At the back of a robot's head, a strip closes the ring between two side bands and carries a tilting camera. The side bands are 4.5 mm thick and 35 mm high, and end on the 45 degree corners, whose outer faces lie 193.5 mm from the centre. Their ends are upright hooks, free above, which stop 3 mm under the top edge. The camera's cradle is 46.3 mm wide and turns about a level axis 150.5 mm behind the centre, 47 mm above the bands' lower edge, by 45 degrees up and down. On the left it turns on an 8 mm sleeve, 7 mm long, pressed sideways by a 14 mm wave washer, which gives 25 N at a height of 0.6 mm and lies on a 0.5 mm shim ring. Its plug hangs 38 mm below the axis and swings out to 183 mm behind the centre; its 4 mm cable must be held on the way to the left. The camera may reach 63 °C. 100 a year.

PLA would soften near a camera at 63 °C, so the band is PETG. It is printed on its lower edge, with supports under the arch, the cheeks and the clip.

The strip matches its neighbours at 4.5 x 35 mm. Grooves in its ends slide down over the side bands' hooks until their closed tops meet them, with 0.25 mm for glue.

Two cheeks, 4.5 mm thick and 46.6 mm apart, hold the cradle. The left one has a bore for the sleeve and a shallow seat for the shim ring and the washer. The right one has a 6 mm stub with a tongue that ends the tilt, so that side needs no separate pivot or stop.

The band's middle rises 22 mm to back the cheeks. Below them an arch is cut out: with the camera fully down, its plug swings through the band's plane and would otherwise strike it. On the left a 20 mm clip with a 3.4 mm mouth lets the soft 4 mm cable in and keeps it.

The model, in build123d:

```python
"""Rear band. The robot's centre is at x = y = 0, with y to the rear and -x to the left; the bands' lower edge is at z = 322.5."""

import math
from build123d import *

ROOT2 = math.sqrt(2)
FAR = 500
UP = (Align.CENTER, Align.CENTER, Align.MIN)
DOWN = (Align.CENTER, Align.CENTER, Align.MAX)
PLAY, SLIDE = 0.2, 0.3  # a side, where prints push together and where they slide
LEAD_IN = 0.6
BAND_PLAN = (186.5, 193.5, 162.5, 179, 55, 20)
BAND_T = 4.5
Z_BAND = 322.5
BAND_H = 35
Z_BAND_TOP = Z_BAND + BAND_H
BAND_SEAM_T, BAND_EDGE = 8.3, 0.4
HOOK_L, HOOK_NECK, HOOK_STOP, GLUE_GAP = 12, 1.6, 3, 0.25
REAR_RISE_X, REAR_PEAK_X, Z_REAR_PEAK = 65, 43, 379.5
REAR_ARCH_X, Z_REAR_ARCH = 53, 358
CABLE_D = 4
CLIP_T, CLIP_L, CLIP_RIB, CLIP_MOUTH, Z_CLIP = -22, 20, 2, 3.4, 340.5
CAMERA_W = 42
CAMERA_Y = 150.5
Z_CAMERA = 369.5
CRADLE_ARM = 2
CHEEK_X, CHEEK_R = CAMERA_W / 2 + CRADLE_ARM + SLIDE, 10
STUB_D, STOP_W, STOP_L = 6, 4, 6.5
SLEEVE_D = 8
SLEEVE_L = 7
SHIM_RING_T = 0.5
WASHER_D = 14
WASHER_H = 0.6
WASHER_SEAT = CRADLE_ARM + BAND_T + SHIM_RING_T + WASHER_H - SLEEVE_L


def rt(r, t, sx=1, sy=-1):
    return sx * (r + t) / ROOT2, sy * (r - t) / ROOT2


def facing_out(r, t, z, sx=1, sy=-1):
    """On a slanted corner: z points outward along the diagonal, y up."""
    return Plane((*rt(r, t, sx, sy), z), (-sy, sx, 0), (sx, sy, 0))


def outline(plan, inset=0, z=0):
    """The eight-sided plan of the ring of bands."""
    x, r, front, rear, side_r, end_r = (v - inset for v in plan)
    reach = r * ROOT2
    half = [(reach - front, -front), (x, x - reach), (x, reach - x), (reach - rear, rear)]
    with BuildSketch(Plane.XY.offset(z)) as sketch:
        Polygon(*half, *[(-a, b) for a, b in half[::-1]], align=None)
        fillet([v for v in sketch.vertices() if abs(v.X) > x - 1], side_r)
        fillet([v for v in sketch.vertices() if v.Y > rear - 0.1 or v.Y < 0.1 - front], end_r)
    return sketch.sketch


def ring(plan, outer, inner, z):
    return outline(plan, outer, z) - outline(plan, inner, z)


def trapezium(plane, low, high, z0, z1):
    """Half widths low at z0 and high at z1."""
    with BuildSketch(plane) as sketch:
        Polygon((-low, z0), (low, z0), (high, z1), (-high, z1), align=None)
    return sketch.sketch


def side_share(grow=0, z=0, hooked=True):
    """The right band's share of the ring. It ends in a hooked lap at each seam, which slides together upright."""
    outer, inner = BAND_PLAN[1], BAND_PLAN[1] - BAND_T
    t0, t1, t2 = BAND_SEAM_T - grow, BAND_SEAM_T - HOOK_L / 2 + grow, BAND_SEAM_T - HOOK_L - grow
    neck, hook = inner + HOOK_NECK + grow - GLUE_GAP / 2, outer - HOOK_NECK + grow - GLUE_GAP / 2
    lap = [(inner - 5, t2), *([(hook, t2), (hook, t1), (neck, t1)] if hooked else [(neck, t2)]), (neck, t0), (outer + 5, t0)]
    with BuildSketch(Plane.XY.offset(z)) as sketch:
        Polygon(*[rt(r, t) for r, t in lap], (FAR, -FAR / 2), (FAR, FAR / 2), *[rt(r, t, 1, 1) for r, t in lap[::-1]], align=None)
    return sketch.sketch


def lap_room():
    """What a side band takes from an end band. The hook's groove has a lead-in below, and a blind top that seats on the hook."""
    with BuildPart() as room:
        loft([side_share(GLUE_GAP + LEAD_IN / 2, Z_BAND), side_share(GLUE_GAP, Z_BAND + 2 * LEAD_IN)], ruled=True)
        extrude(side_share(GLUE_GAP, Z_BAND), BAND_H - HOOK_STOP)
        extrude(side_share(GLUE_GAP, Z_BAND, hooked=False), BAND_H)
    return room.part


def hoop(height):
    """All the bands in one, with their lower edges broken."""
    with BuildPart() as part:
        extrude(ring(BAND_PLAN, 0, BAND_T, Z_BAND), height)
        chamfer(part.edges().group_by(Axis.Z)[0], BAND_EDGE)
    return part.part


def end_band(sy):
    """The strip between the two side bands, at the front or the rear."""
    with BuildPart() as part:
        add(hoop(BAND_H))
        with Locations((0, sy * FAR / 2, 0)):
            Box(FAR, FAR, FAR, align=UP, mode=Mode.INTERSECT)
        add([lap_room(), lap_room().rotate(Axis.Z, 180)], mode=Mode.SUBTRACT)
    return part.part


inner_y = BAND_PLAN[3] - BAND_T
back = Plane.XZ.offset(-inner_y)
with BuildPart() as part:
    add(end_band(1))
    extrude(trapezium(back, REAR_RISE_X, REAR_PEAK_X, Z_BAND_TOP, Z_REAR_PEAK), -BAND_T)
    extrude(trapezium(back, REAR_ARCH_X, REAR_ARCH_X - (Z_REAR_ARCH - Z_BAND), Z_BAND, Z_REAR_ARCH), -BAND_T, mode=Mode.SUBTRACT)
    for sx in (-1, 1):  # camera cheeks
        with BuildSketch(Plane.YZ.offset(sx * CHEEK_X)):
            with Locations((CAMERA_Y, Z_CAMERA)):
                Circle(CHEEK_R)
                Rectangle(inner_y - CAMERA_Y, 2 * CHEEK_R, align=(Align.MIN, Align.CENTER))
        extrude(amount=sx * BAND_T)
    with BuildSketch(Plane.YZ.offset(CHEEK_X)):  # pivot stub, with the tongue that ends the tilt
        with Locations((CAMERA_Y, Z_CAMERA)):
            Circle(STUB_D / 2)
        with Locations((CAMERA_Y + STOP_L / 2, Z_CAMERA)):
            SlotCenterToCenter(STOP_L, STOP_W)
    extrude(amount=-CRADLE_ARM)
    with Locations(Location((-CHEEK_X, CAMERA_Y, Z_CAMERA), (0, -90, 0))):
        Cylinder(SLEEVE_D / 2 + PLAY, BAND_T, align=UP, mode=Mode.SUBTRACT)
        with Locations((0, 0, BAND_T)):
            Cylinder(WASHER_D / 2 + SLIDE, WASHER_SEAT, align=DOWN, mode=Mode.SUBTRACT)
    with Locations(facing_out(BAND_PLAN[1] - BAND_T, CLIP_T - CLIP_L / 2, Z_CLIP, -1, 1)):  # cable clip: the jacket gives as it passes the lips
        Box(CLIP_L, CABLE_D + PLAY + 2 * CLIP_RIB, CABLE_D + 0.5, align=DOWN)
        Box(CLIP_L, CLIP_MOUTH, CABLE_D + 0.5, align=DOWN, mode=Mode.SUBTRACT)
        with Locations((0, 0, -CABLE_D / 2 - PLAY)):
            Cylinder((CABLE_D + PLAY) / 2, CLIP_L, rotation=(0, 90, 0), mode=Mode.SUBTRACT)

result = part.part
```
